- Lift-out bed under two test-tube racks: it guides them to their place and catches spilled solvent.
- Datum: x from midway between the racks, y back from the fascia, z from the tops of two side ledges.
- Racks: feet 101 wide and 314 long, centred at x = ±55.5, undersides at z = -1, rear ends home at y = 317. Sideways play up to 1 mm each way. Above z = 16 they widen to 109.
- They slide in from the front over a lip at z = -3.
- Supports: ledges ending at x = -117.5 and 124.5; a front lip with its top at z = -6.5, y = 6 to 8; a crossbar with its top at z = -12.5, y = 240 to 254.
- Room: y = 0 to 340.
- Full racks weigh 60 N together.
- A drain hose, 10 mm outside, arrives from the left rear, below.
- Washed often; 1,000 a year.

Guides, stop, well and drain in one washable piece call for a moulding, and PP stands splashes of solvent. Walls are 2.5 mm.

The well is 6 mm deep and holds about 0.3 L around the guides. A spigot under the left lane drains it, and channels at front and rear join the lanes. The floor is flat, so a film remains to be wiped.

Raised strips carry the edges of the racks' feet, with a ramp of 2 mm over 4 mm to lift them from the lip at z = -3. Three guides rise 11 mm above the strips and leave about 0.7 mm a side. A cross ridge stops the racks at the rear.

The outer guides overhang the side ledges by 5 to 6 mm, so the bed hangs there as well as resting on the front lip and crossbar. All raised parts are hollow from below, which keeps the walls even. Draft is 0.7 degrees, and 3 degrees at the side reliefs, where the mould halves shut on each other.

CAD program (build123d, mm):

```python
"""Rack bed. The brief's datum lies at x = 37.5, y = 10, z = 98 here."""

from build123d import *

T = 2
WALL, DRAFT = 2.5, 0.7
SHUT_OFF = 3  # the lean of edges where a mould's halves meet
SPIGOT_L = 10
SIDE = 180
FASCIA_Y, BASE_Y, LEDGE_Z, LEDGE_W = 10, 16, 98, 18
TOWER_X = -98
BAY_Y = 350
RACK_X, RACK_Y, RACK_Z = (-18, 93), 170, 97
KEEL_W = 101
KEEL_L = 314
BED_Z = 94
WELL_Z = 88
GUIDE_Z = 108
GUIDE_Y = (32, 329)
GUIDE_X = (-85, 168)
BED_X = sum(RACK_X) / 2
RIGHT = (1, 0, 0)
CUT = Mode.SUBTRACT


def on(frames, places):
    return [frame * place for frame in frames for place in places]


BED_DRAIN = Pos(RACK_X[0], 315, WELL_Z - WALL)


def block(x0, x1, y0, y1, z0, z1, mode=Mode.ADD):
    with Locations(((x0 + x1) / 2, (y0 + y1) / 2, (z0 + z1) / 2)):
        Box(abs(x1 - x0), abs(y1 - y0), abs(z1 - z0), mode=mode)


def boss(places, d, z0, z1, mode=Mode.ADD):
    with Locations(*on(places, [Pos(0, 0, (z0 + z1) / 2)])):
        Cylinder(d / 2, abs(z1 - z0), mode=mode)


def spigot(place, floor):
    """A moulded hose spigot under a floor."""
    boss([place], 4.6, 0, floor, CUT)
    with Locations(place):
        Cone(3.7, 4, SPIGOT_L, align=(Align.CENTER, Align.CENTER, Align.MAX))
        Cone(2.45, 2.3, SPIGOT_L, align=(Align.CENTER, Align.CENTER, Align.MAX), mode=CUT)


def prism(plane, corners, amount, taper=0, mode=Mode.ADD):
    """Extrudes an outline; a corner's third number is its radius."""
    with BuildSketch(plane) as outline:
        Polygon(*[corner[:2] for corner in corners], align=None)
        for x, y, r in [corner for corner in corners if len(corner) == 3 and corner[2]]:
            fillet(outline.vertices().sort_by_distance((x, y, 0))[0], r)
    return extrude(outline.sketch, amount, taper=taper, mode=mode)


def oblong(x0, x1, y0, y1, r=0):
    return [(x0, y0, r), (x1, y0, r), (x1, y1, r), (x0, y1, r)]


def pad(corners, z0, z1, mode=Mode.ADD, taper=DRAFT):
    """A drafted prism that narrows from z0 to z1."""
    way = 1 if z1 > z0 else -1
    return prism(Plane((0, 0, z0), RIGHT, (0, 0, way)), [(c[0], way * c[1], *c[2:]) for c in corners], abs(z1 - z0), taper, mode)


LANE = KEEL_W / 2 + 0.4
RIDGES = [(GUIDE_X[0], RACK_X[0] - LANE, *GUIDE_Y, GUIDE_Z), (RACK_X[0] + LANE, RACK_X[1] - LANE, *GUIDE_Y, GUIDE_Z), (RACK_X[1] + LANE, GUIDE_X[1], *GUIDE_Y, GUIDE_Z),
          (RACK_X[0] - 35, RACK_X[1] + 35, RACK_Y + KEEL_L / 2 - 0.2, RACK_Y + KEEL_L / 2 + 10, GUIDE_Z - 3)]
STEPS = [(x0, x1, GUIDE_Y[0] - 6, GUIDE_Y[1] - 6, RACK_Z) for x0, x1 in ((RACK_X[0] - LANE - 6, RACK_X[0] - LANE + 10), (BED_X - 15, BED_X + 15), (RACK_X[1] + LANE - 10, RACK_X[1] + LANE + 6))]
BED_EDGES = (TOWER_X + LEDGE_W + 0.5, SIDE - LEDGE_W - 0.5)
BED_RELIEFS = [oblong(x0, x1, 0, BAY_Y + 10) for x0, x1 in ((TOWER_X - 30, BED_EDGES[0] + 0.5), (BED_EDGES[1] - 0.5, SIDE + 30))]


def well_outline(inset):
    return oblong(BED_EDGES[0] + inset, BED_EDGES[1] - inset, BASE_Y + T + 0.5 + inset, BAY_Y - 3.5 - inset)


with BuildPart() as part:
    rim, under, front = BED_Z - WALL, WELL_Z - WALL, STEPS[0][2]
    block(*BED_EDGES, FASCIA_Y + 0.5, BAY_Y - 0.5, rim, BED_Z)
    pad(well_outline(0), rim, under)
    pad(well_outline(WALL), BED_Z, WELL_Z, CUT)
    for x0, x1, y0, y1, z in RIDGES + STEPS:
        pad(oblong(x0, x1, y0, y1), under, z)
    for x0, x1, y0, y1, z in RIDGES + STEPS:
        pad(oblong(x0 + WALL, x1 - WALL, y0 + WALL, y1 - WALL), under, z - WALL, CUT)
    for relief in BED_RELIEFS:
        pad(relief, under, LEDGE_Z, CUT, SHUT_OFF)
    prism(Plane.YZ.offset(-SIDE), [(front, RACK_Z - 2), (front + 4, RACK_Z), (front, RACK_Z)], 2 * SIDE, mode=CUT)  # ramps for the racks
    spigot(BED_DRAIN, WALL)

result = part.part
```
